- This cover closes a micro servo's gear chamber, carries the output bearing and mounts the servo.
- Datum: centre of servo base, x lengthwise, z up. It sits on a 20 x 8.4 mm case at z 14.6.
- Mounting: 1.6 mm screws, 24 mm apart, lug undersides at z 14.6.
- Output at x -5.6: 4 mm neck, 20 N sideways; gear 6.36 mm across to z 20.3, shoulder at z 20.35. Horn hub, 5.4 mm across, turns above z 22.1, its arm above z 24.1.
- The gear's 30° lug, radius 2.53 to 3.25, top z 20.95, points to -x at neutral. Stop it at ±90° against 17 N.
- Fixed 0.8 mm axles: x -1.38 to z 21.5, loaded 14 N sideways at stall; x 2.69 to z 16.05, its gear's top at z 14.75. Their spacing varies by ±0.06 mm.
- Other gears: 6.66 mm across at x -5.6 to z 14.85; 6.18 mm at x -1.38 to z 16.85, then 3.22 mm to z 20.35.
- Case screws, 1 mm, reach z 17 at (-8.85, -3.05) and (8.85, 3.05). Slots 1.1 x 0.81 mm, 3 deep, lie on the other diagonal.
- Damp storage; 300,000 yearly.

Output bore and axle seats must agree with each other, so the mould's core forms them all. Glass-filled PBT keeps them in place in damp storage.

The neck runs in a 4.04 mm bore with about 1.3 mm of full bearing: 20 / (4 x 1.3) = 3.8 MPa. A 210° recess outside the bearing ring takes the 30° lug, and its end faces are the stops at ±90°.

The axle at x -1.38 has a round seat, which sets the cover lengthwise. About 0.65 mm of it bears: 14 / (0.8 x 0.65) = 27 MPa at stall. The other has a 1 mm long slot, which leaves 0.1 mm each way, so the varying spacing cannot bend it. Two 0.8 mm pegs enter the case's slots and keep the cover square.

A pad 0.7 mm high stands over the round seat; without it only 0.25 mm of skin would cover the hole. The pad's dimple also holds the gate.

The lugs are 0.9 mm thick with 2 mm holes. Pilot holes of 0.85 mm let the case screws form about 2.1 mm of full thread. The roof slopes down at the end where the gears are low.

The part in build123d (millimetres):

```python
"""Upper cover."""

import math
from build123d import *

CASE_L, CASE_W, CASE_R = 20, 8.4, 0.7
UPPER_SEAM = 14.6
ROOF, ROOF_LOW, CREASE_X, CREASE_R = 19.2, 17.5, 3.8, 4
EDGE_R, ROOF_BEVEL = 0.4, 0.35
CHEEK_END, CHEEK_STEP = -2.3, 0.1  # the cover is a little wider round the output, and in a band level with the ears
DRAFT, COVER_DRAFT = 0.5, 1.5
WALL = 0.8
ROOM_R, FLOOR_R, LEAD_IN, WIDE_LEAD_IN = 0.2, 0.15, 0.1, 0.3
CLEAR = 0.15  # between faces that only pass or back each other, for walls and ribs within 0.1
EAR_T, EAR_SIDE, EAR_TIP, EAR_EDGE_R = 0.9, 12, 14, 0.15
EAR_HOLE_D, EAR_HOLE_PITCH = 2, 24
OUTPUT_X = -5.6
TURRET_D, TURRET_TOP, TURRET_STEP = 8.5, 21.9, 0.05
BOSS_D = 4.6
PAD_L, PAD_W, PAD_H, PAD_X = 2.6, 1.8, 0.7, -0.7
DIMPLE_D, DIMPLE_DEPTH, DIMPLE_X, DIMPLE_PIP_D, PIP_H = 1.1, 0.25, -0.3, 0.5, 0.12  # the cover's pin gate breaks off in the dimple
SIDE_RIB_D, SIDE_RIB_TIP_D = 0.5, 0.2
CORNER_X, CORNER_Y = 8.85, 3.05
COLUMN_R, PEG_COLUMN_R = 0.95, 0.55
SCREW_PLACES = [(-CORNER_X, -CORNER_Y), (CORNER_X, CORNER_Y)]
PEG_PLACES = [(x, -y) for x, y in SCREW_PLACES]
PILOT_D = 0.85
PILOT_FLOOR = 0.55
PEG_D = 0.8
PEG_L = 2
MAIN_CENTRES = 4.22
MESHES = [  # module, teeth of pinion and wheel, profile shift of the pinion, dedendum in modules, tip diameters of pinion and wheel, centre distance
    (0.15, 10, 34, 0.35, 1.35, 1.9, 5.34, 3.32),
    (0.15, 11, 43, 0.35, 1.35, 2.06, 6.66, 4.07),
    (0.2, 10, 31, 0.4, 1.2, 2.54, 6.66, MAIN_CENTRES),
    (0.25, 10, 23, 0.45, 1.1, 3.2, 6.18, MAIN_CENTRES),
    (0.3, 8, 19, 0.45, 1.15, 3.22, 6.36, MAIN_CENTRES),
]
MODULES, PINION_TEETH, WHEEL_TEETH, PINION_SHIFTS, DEDENDA, PINION_TIP_D, WHEEL_TIP_D, CENTRES = zip(*MESHES)
MAIN_PIN_X = OUTPUT_X + MAIN_CENTRES
FIRST_PIN_X = MAIN_PIN_X + CENTRES[1]
WHEEL_Z = [13.95, 12.9, 13.95, 15.15, 17.1]
WHEEL_FACE = [0.8, 0.8, 0.9, 1.7, 3.2]
GEAR_H = [1.85, 1.9, 3.1, 5.2]  # gears 1 to 4, wheel and pinion together
FACE_GAP, LIFT = 0.05, 0.1  # at each boss and collar, and under the cover
FIRST_GEAR_TOP = WHEEL_Z[0] + WHEEL_FACE[0]
STACK_TOP = WHEEL_Z[3] + GEAR_H[3]
CEILING = STACK_TOP + LIFT
PIN_D = 0.8
PIN_SLIP = 0.01
FIRST_PIN_Z, FIRST_PIN_L = 11.85, 4.2
FIRST_SEAT_L = 1  # the first pin's upper seat is a slot, whose flanks take the driving force; along it the pin's seat in the case below holds it, against 0.4 N
MAIN_PIN_Z, MAIN_PIN_L = 11.5, 10
THRUST_BOSS_D = 2
POST_OFFSET = 0.25
NECK_D = 4
NECK_PLAY = 0.04
TRAVEL = 90
BEARING_RING_D = 4.9  # the lug runs outside this ring, so the neck has its whole bearing all round
LUG_ANGLE = 30
LUG_TOP = 20.95
ON_BASE = (Align.CENTER, Align.CENTER, Align.MIN)
HANGING = (Align.CENTER, Align.CENTER, Align.MAX)


def level(z):
    return Plane.XY.offset(z)


def lean(height, angle):
    return height * math.tan(math.radians(angle))


def drafted(outline, start, end, angle=DRAFT):
    """The outline at height start, drawn to height end and narrowing on the way."""
    way = (0, 0, math.copysign(1, end - start))
    with BuildPart() as prism:
        extrude(level(start) * outline, abs(end - start), dir=way)
        draft([f for f in prism.faces() if abs(f.normal_at().Z) < 0.5], Plane((0, 0, start), z_dir=way), angle)
    return prism.part


def lead_in(diameter, upward, depth=LEAD_IN):
    """Eases the mouth of a hole that runs up or down from the current places."""
    Cone(diameter / 2 + depth / 2, diameter / 2, depth, rotation=(0 if upward else 180, 0, 0), align=ON_BASE, mode=Mode.SUBTRACT)


def gate_dimple(diameter, pip_d, upward):
    """A recess at the current places, with the pip that a pin gate leaves well under the face."""
    turn = (0 if upward else 180, 0, 0)
    Cone(diameter / 2, diameter / 2 - 0.1, DIMPLE_DEPTH, rotation=turn, align=ON_BASE, mode=Mode.SUBTRACT)
    with Locations((0, 0, DIMPLE_DEPTH if upward else -DIMPLE_DEPTH)):
        Cylinder(pip_d / 2, PIP_H, rotation=turn, align=HANGING)


def pinion_tip_r(mesh):
    return PINION_TIP_D[mesh] / 2


def wheel_tip_r(mesh):
    return WHEEL_TIP_D[mesh] / 2


def sector(radius, angle, inner_r=0.0):
    """A sector about -x."""
    with BuildSketch() as outline:
        with BuildLine():
            arc = CenterArc((0, 0), radius, 180 - angle / 2, angle)
            Polyline(arc @ 1, (0, 0), arc @ 0)
        make_face()
        if inner_r:
            Circle(inner_r, mode=Mode.SUBTRACT)
    return outline.sketch


def case_outline(inset=0.0):
    with BuildSketch() as outline:
        RectangleRounded(CASE_L - 2 * inset, CASE_W - 2 * inset, CASE_R - inset)
    return outline.sketch


def corner_blocks(radius, places):
    """Blocks that fill the case's corners and reach this radius past the screws and pegs."""
    with BuildSketch() as blocks:
        with Locations(*[(x + math.copysign(CASE_R + 1, x), y + math.copysign(CASE_R + 1, y)) for x, y in places]):
            RectangleRounded(2 * (radius + CASE_R + 1), 2 * (radius + CASE_R + 1), radius)
    return blocks.sketch


def room_outline(screw_r, peg_r, inset=0.0):
    """The inside of the case, between the corner columns of screws and pegs."""
    columns = [corner_blocks(radius, places) for radius, places in ((screw_r, SCREW_PLACES), (peg_r, PEG_PLACES)) if radius]
    length, width = CASE_L - 2 * (WALL + inset), CASE_W - 2 * (WALL + inset)
    with BuildSketch() as outline:
        Rectangle(length, width)
        add(columns, mode=Mode.SUBTRACT)
        fillet([v for v in outline.vertices() if math.isclose(abs(v.X), length / 2) or math.isclose(abs(v.Y), width / 2)], ROOM_R)
    return outline.sketch


def roof_height(x):
    return ROOF - max(x - CREASE_X, 0) * (ROOF - ROOF_LOW) / (CASE_L / 2 - CREASE_X)


def below_roof(drop=0.0):
    """All that lies under the roof's line, lowered by drop."""
    with BuildPart() as block:
        with BuildSketch(Plane.XZ) as side:
            Polygon((-EAR_TIP, 0), (EAR_TIP, 0), *[(x, roof_height(x) - drop) for x in (EAR_TIP, CREASE_X, -EAR_TIP)], align=None)
            fillet(side.vertices().sort_by_distance((CREASE_X, ROOF))[0], CREASE_R - drop)
        extrude(amount=CASE_W, both=True)
    return block.part


def roof_rim(edges, above):
    """The edges round the roof, without the two that cross it at the crease."""
    return [e for e in edges if e.bounding_box().min.Z > above and math.hypot(e.center().X - CREASE_X, e.center().Y) > 1]


def cover_prism(inset):
    return drafted(case_outline(inset), UPPER_SEAM, TURRET_TOP, COVER_DRAFT)


def cover_hood(inset):
    prism, roof = cover_prism(inset), below_roof()
    with BuildPart() as hood:
        add(prism)
        add(roof, mode=Mode.INTERSECT)
        chamfer(roof_rim(hood.edges(), ROOF_LOW - 0.1), ROOF_BEVEL)
    return hood.part


def cover_turret():
    """The round turret, with the case's sides as its flats, and the small boss."""
    prism, foot = cover_prism(0), ROOF - 2 * EDGE_R
    with BuildPart() as turret:
        for x, diameter in ((OUTPUT_X, TURRET_D), (MAIN_PIN_X, BOSS_D)):
            with BuildPart() as drum:
                with Locations((x, 0, foot)):
                    Cone(diameter / 2, diameter / 2 - lean(TURRET_TOP - foot, DRAFT), TURRET_TOP - foot, align=ON_BASE)
                fillet(drum.edges().group_by(Axis.Z)[-1], EDGE_R / 2)
        with BuildPart(mode=Mode.INTERSECT) as sides:
            add(prism)
            fillet(sides.edges().group_by(Axis.Z)[-1].filter_by(Axis.X), EDGE_R / 3)
    return turret.part


def cover_ears():
    """One plate with an arched ear at each end. Between them its edge shows as a band along the cover's sides."""
    with BuildSketch() as outline:
        with BuildLine():
            ends = [ThreePointArc((way * EAR_SIDE, -way * CASE_W / 2), (way * EAR_TIP, 0), (way * EAR_SIDE, way * CASE_W / 2)) for way in (1, -1)]
            Line(ends[0] @ 1, ends[1] @ 0)
            Line(ends[1] @ 1, ends[0] @ 0)
        make_face()
    plate = drafted(outline.sketch, UPPER_SEAM, UPPER_SEAM + EAR_T, COVER_DRAFT)
    with BuildPart() as ears:
        add(plate)
        fillet([e for e in ears.edges().group_by(Axis.Z)[-1] if e.geom_type != GeomType.LINE], EAR_EDGE_R)
    return ears.part


def wheel_pocket(x, radius, mouth, end):
    """Widens a room round a gear, from the seam up or down."""
    with Locations((x, 0, mouth)):
        depth = abs(end - mouth)
        Cone(radius + CLEAR + lean(depth, DRAFT), radius + CLEAR, depth, rotation=(0 if end > mouth else 180, 0, 0), align=ON_BASE)


def cover_room():
    """The gear chamber: under the roof, out round the large wheels and up into the turret."""
    roof, chamber = below_roof(WALL), drafted(room_outline(COLUMN_R, PEG_COLUMN_R, CHEEK_STEP), UPPER_SEAM, ROOF)
    recess = sector(wheel_tip_r(4) + CLEAR, 2 * TRAVEL + LUG_ANGLE, BEARING_RING_D / 2)
    with BuildPart() as room:
        add(chamber)
        add(roof, mode=Mode.INTERSECT)
        fillet(roof_rim(room.edges(), ROOF_LOW - 2 * WALL), FLOOR_R)
        for x, radius, top in (
            (OUTPUT_X, wheel_tip_r(2), WHEEL_Z[3] + CLEAR),
            (OUTPUT_X, wheel_tip_r(4), CEILING),
            (MAIN_PIN_X, pinion_tip_r(4), CEILING),
        ):
            wheel_pocket(x, radius, UPPER_SEAM, top)
        extrude(Pos(OUTPUT_X, 0, CEILING) * recess, LUG_TOP + LIFT + FACE_GAP - CEILING)  # its two end faces are the stops
    return room.part


hood, cheek, turret, room, roof = cover_hood(CHEEK_STEP), cover_hood(0), cover_turret(), cover_room(), below_roof(WALL / 2)
ears, post_z = cover_ears(), FIRST_GEAR_TOP + LIFT
with BuildPart() as cover:
    add(cheek)
    split(bisect_by=Plane.YZ.offset(CHEEK_END), keep=Keep.BOTTOM)
    add(hood)
    add(turret)
    with Locations((OUTPUT_X - TURRET_D / 2, 0, TURRET_TOP - TURRET_STEP)):
        Box(TURRET_D, TURRET_D + 1, 1, align=ON_BASE, mode=Mode.SUBTRACT)

    # Ears
    add(ears)
    with Locations(*[(side * EAR_HOLE_PITCH / 2, 0, UPPER_SEAM) for side in (-1, 1)]):
        Cylinder(EAR_HOLE_D / 2, EAR_T, align=ON_BASE, mode=Mode.SUBTRACT)

    # Pad over the main pin's seat, and the tapered rib on each side
    with BuildSketch(level(TURRET_TOP)):
        with Locations((PAD_X, 0)):
            SlotOverall(PAD_L, PAD_W)
    extrude(amount=PAD_H, taper=2 * COVER_DRAFT)
    fillet(cover.edges().group_by(Axis.Z)[-1], EDGE_R / 2)
    with Locations((DIMPLE_X, 0, TURRET_TOP + PAD_H)):
        gate_dimple(DIMPLE_D, DIMPLE_PIP_D, upward=False)
    rib_h = TURRET_TOP - EDGE_R - UPPER_SEAM
    with Locations(*[(OUTPUT_X, side * (CASE_W / 2 - SIDE_RIB_D / 4), UPPER_SEAM) for side in (-1, 1)]):
        Cone(SIDE_RIB_D / 2, SIDE_RIB_TIP_D / 2, rib_h, align=ON_BASE)

    # Gear chamber, and the post that holds the first pin and keeps its gear down
    add(room, mode=Mode.SUBTRACT)
    with BuildPart():
        with Locations((FIRST_PIN_X + POST_OFFSET, 0, post_z)):
            Cone(THRUST_BOSS_D / 2, THRUST_BOSS_D / 2 + lean(ROOF - post_z, DRAFT), ROOF - post_z, align=ON_BASE)
        add(roof, mode=Mode.INTERSECT)
    with Locations((OUTPUT_X, 0, CEILING)):
        Cylinder((NECK_D + NECK_PLAY) / 2, TURRET_TOP - CEILING, align=ON_BASE, mode=Mode.SUBTRACT)
        lead_in(NECK_D + NECK_PLAY, upward=True)
    with Locations((MAIN_PIN_X, 0, CEILING)):
        Cylinder((PIN_D + PIN_SLIP) / 2, MAIN_PIN_Z + MAIN_PIN_L + CLEAR - CEILING, align=ON_BASE, mode=Mode.SUBTRACT)
    with BuildSketch(level(post_z)):
        with Locations((FIRST_PIN_X, 0)):
            SlotOverall(FIRST_SEAT_L, PIN_D + PIN_SLIP)
    extrude(amount=FIRST_PIN_Z + FIRST_PIN_L + CLEAR - post_z, mode=Mode.SUBTRACT)
    with Locations((MAIN_PIN_X, 0, CEILING), (FIRST_PIN_X, 0, post_z)):
        lead_in(PIN_D + PIN_SLIP, upward=True, depth=WIDE_LEAD_IN)

    # Pilot holes and pegs
    for x, y in SCREW_PLACES:
        with Locations((x, y, UPPER_SEAM)):
            Cylinder(PILOT_D / 2, roof_height(x) - PILOT_FLOOR - UPPER_SEAM, align=ON_BASE, mode=Mode.SUBTRACT)
            lead_in(PILOT_D, upward=True)
    with Locations(*[(x, y, UPPER_SEAM) for x, y in PEG_PLACES]):
        Cylinder(PEG_D / 2, PEG_L, align=HANGING)
    chamfer(cover.edges().group_by(Axis.Z)[0], 0.2)

result = cover.part
```
